This hinge block joins a folding drone arm, a 25 x 1 mm tube, to two plates 38.5 mm apart, and folds 135° by hand, anticlockwise seen from above, about a vertical axis on two 9 mm bushes, each held by an M4 screw and reaching 1.6 mm in from its plate. From that axis, with angles anticlockwise from the tube seen from above, the lower plate has a 6 mm lock hole at 24 mm and 112.5° and an 8 mm stop stud, 5 mm high, at 34.5 mm and 135°, both for the open arm; a sprung lock unit, 8 mm in diameter and 13.5 mm long, must point down into that hole. The tube lies midway between the plates, ends 7.5 mm behind the axis, has a 3 mm pin hole 15 mm ahead of it, and sends its leads out through a grommet for a 16 mm hole in a 2 mm wall; a landing brings 67 N m of bending and 17 N m about the hinge, outdoors, on 300 blocks a year.

Socket, hinge, lock and stop must keep their places to each other, so I mill them as one piece of 6061-T6 bar, in three set-ups.

The body is 35 x 30 mm and 38.3 mm high, which leaves 0.2 mm of end play. Over its 35 mm length the landing presses on the plates with 67 / 0.035 = 1.9 kN. The socket is bored 25.15 mm, 33 mm deep, for a bonded tube, and ends in a 2 mm wall with the 16 mm lead hole. A 3 mm pin sets the tube square.

A 5 mm thick lug lies on the lower plate. Its finger has a flat 4 mm beside the stud's radius, so it meets the 8 mm stud just as the lock finds its hole. Round the lock the lug rises to a 15 mm boss, which leaves 1.5 mm above the 13.5 mm bore. Four pockets, 6.5 mm deep, take out metal beside the hinge screws.

The part in CadQuery (millimetres):

```python
"""Right root block."""

import math
import cadquery as cq

PIN_D = 3
LEAD_IN = 0.4
FOLD = 135
SIDES = (1, -1)
PLATE = 1.5
DECK = 40
BAY = DECK - PLATE
FLOOR_Z = -BAY / 2
LOCK_BORE = 8
LOCK_DEPTH = 13.5
TUBE_D = 25
TUBE_FIT = TUBE_D + 0.15  # every bore that the drawn tube goes into
BLOCK_NOSE, BLOCK_TAIL, BLOCK_W, BLOCK_H, BLOCK_R = 25.5, 9.5, 30, BAY - 0.2, 1.5
BLOCK_POCKET, BLOCK_POCKET_Y, BLOCK_PIN_X = (30, 7, 6.5), 9.5, 15
TUBE_SEAT, BLOCK_BORE = 7.5, 16  # behind the pivot
PIVOT_D = 9
PIVOT_SINK = 1.6
LOCK_R, LOCK_ANGLE, LOCK_BOSS, LOCK_BOSS_H, LOCK_WEB = 24, 112.5, 5.5, 15, 12.5  # the angle counts from the tube, the way it folds
LUG_T, LUG_BACK, LUG_TIP, LUG_BLENDS = 5, 12, (36.5, 35), (3, 7.5)
STUD_D = 8


def polar(radius, angle):
    return radius * math.cos(math.radians(angle)), radius * math.sin(math.radians(angle))


def block_body(height):
    return (
        cq.Workplane("XY", origin=((BLOCK_NOSE - BLOCK_TAIL) / 2, 0, FLOOR_Z))
        .box(BLOCK_NOSE + BLOCK_TAIL, BLOCK_W, height, centered=(True, True, False))
        .edges("|Z")
        .fillet(BLOCK_R)
    )


def lug(height, finger=True):
    """The block's foot. Its lug points at the stop stud while the arm is open: a boss for the lock, and a low finger that meets the stud."""
    x, y = polar(LOCK_R, LOCK_ANGLE - FOLD)
    edge, back = y - LOCK_BOSS, LUG_BACK if finger else y - LOCK_BOSS + LOCK_WEB
    corners = [(0, back, 0), (0, edge, 0), (x + LOCK_BOSS, edge, LOCK_BOSS)]
    if finger:
        corners += [(x + LOCK_BOSS, STUD_D / 2, LUG_BLENDS[0]), (LUG_TIP[0], STUD_D / 2, 0.5), (LUG_TIP[1], back, BLOCK_R)]
    else:
        corners += [(x + LOCK_BOSS, back, LOCK_BOSS)]
    middle = FLOOR_Z + height / 2
    body = (
        cq.Workplane("XY", origin=(0, 0, FLOOR_Z))
        .polyline([(u, v) for u, v, _ in corners])
        .close()
        .extrude(height)
    )
    for u, v, radius in corners:
        if radius:
            body = body.edges(cq.selectors.NearestToPointSelector((u, v, middle))).fillet(radius)
    body = body.rotate((0, 0, 0), (0, 0, 1), FOLD).union(block_body(height))
    roots = (-BLOCK_TAIL, BLOCK_TAIL - back * math.sqrt(2)), (LOCK_BOSS, BLOCK_W / 2)
    edges = [body.edges(cq.selectors.NearestToPointSelector((u, v, middle))).val() for u, v in roots]
    return body.newObject(edges).fillet(LUG_BLENDS[1])


BLOCK_POCKETS = [((BLOCK_NOSE - BLOCK_TAIL) / 2, s * BLOCK_POCKET_Y) for s in SIDES]

block = block_body(BLOCK_H).union(lug(LOCK_BOSS_H, finger=False)).union(lug(LUG_T))

# tube seat, with a lead-in at its mouth
nose = cq.Workplane("YZ", origin=(BLOCK_NOSE, 0, 0))
block = (
    block.cut(nose.circle(TUBE_FIT / 2).extrude(-(BLOCK_NOSE + TUBE_SEAT)))
    .faces(">X")
    .edges("%CIRCLE")
    .chamfer(LEAD_IN)
)
block = block.cut(
    cq.Workplane("YZ", origin=(BLOCK_NOSE, 0, 0)).circle(BLOCK_BORE / 2).extrude(-(BLOCK_NOSE + BLOCK_TAIL))
)

# pockets in the floor and the top
pockets = (
    cq.Workplane("XY")
    .pushPoints([(x, y, z) for x, y in BLOCK_POCKETS for z in (FLOOR_Z, FLOOR_Z + BLOCK_H)])
    .box(BLOCK_POCKET[0], BLOCK_POCKET[1], 2 * BLOCK_POCKET[2])
    .edges("|Z")
    .fillet(3)
)
block = block.cut(pockets)

# pivot
block = block.cut(cq.Workplane("XY").circle(4 / 2).extrude(BAY / 2, both=True))
for s in SIDES:
    block = block.cut(
        cq.Workplane("XY", origin=(0, 0, s * BAY / 2)).circle(PIVOT_D / 2).extrude(-s * PIVOT_SINK)
    )

# tube pin and lock
block = block.cut(cq.Workplane("XY", origin=(BLOCK_PIN_X, 0, 0)).circle(PIN_D / 2).extrude(BAY))
block = block.cut(
    cq.Workplane("XY", origin=(*polar(LOCK_R, LOCK_ANGLE), FLOOR_Z)).circle(LOCK_BORE / 2).extrude(LOCK_DEPTH)
)

result = block
```
